When the lid of a plasma etch chamber comes down from 300 mm, this post steers it onto its seat; a column beside it carries the lid's 105 kg. Taking the post's axis and the deck's top as datum, the deck is 19 mm steel with an M12 thread right through, the chamber's side rises 18 mm to the left of the axis, and the closed lid's edge, with a 22.5 mm hole for the post, lies between 427 and 477 high. The lid rubs along the post at each closing, in clean room air that may hold traces of chlorine and hydrogen bromide while the chamber is open, and the yearly need is 360.

Steering has to begin before the lid touches its seat. The post is 480 tall, so it enters the hole when the lid is still 53 up. Its last 15 mm taper from 22 to 14, which catches a lid that hangs up to 4 mm off. Over the last 38 mm the full diameter of 22 leaves 0.25 all round.

The foot is 30 across and 55 tall. It gives the post a broad seat on the deck and stays 3 clear of the chamber. An 8 mm cross hole in it takes the bar that tightens the post, so the slimmer shank isn't weakened. The M12 stud is 18 long and ends inside the deck.

The post is turned from 304 bar, held between collet and centre because it is so slender. Bare stainless has no paint for the lid to rub off.

The model, in FreeCAD:

```python
"""Guide post."""

import FreeCAD as App
import Part
from FreeCAD import Vector

PITCH = {4: 0.7, 5: 0.8, 6: 1, 8: 1.25, 10: 1.5, 12: 1.75, 16: 2, 24: 3, 36: 4}
GUIDE_D = 22
TOMMY_HOLE = Vector(0, -20, 25)  # for the bar that tightens the post


def turned(*profile):
    points = [Vector(x, 0, z) for x, z in profile]
    face = Part.Face(Part.makePolygon(points + points[:1]))
    return face.revolve(Vector(0, 0, 0), Vector(0, 0, 1), 360)


def stud_end(d, length, relief=0, pitch=None):
    """The profile of a chamfered stud below z = 0, with a thread relief that ends so far under the shoulder."""
    pitch = pitch or PITCH[d]
    r, root, top = d / 2, round(d / 2 - 0.7 * pitch, 1), -relief - round(1.7 * pitch)
    return [(0, -length), (root - 0.2, -length), (r, r - root + 0.2 - length), (r, top), (root, top), (root, -relief), *[(r, -relief), (r, 0)] * bool(relief)]


r = GUIDE_D / 2
post = turned(*stud_end(12, 18), (15, 0), (15, 55), (r, 59), (r, 465), (r - 4, 480), (0, 480))
post = post.cut(Part.makeCylinder(8 / 2, 40, TOMMY_HOLE, Vector(0, 1, 0)))

result = post
Part.show(result)
```
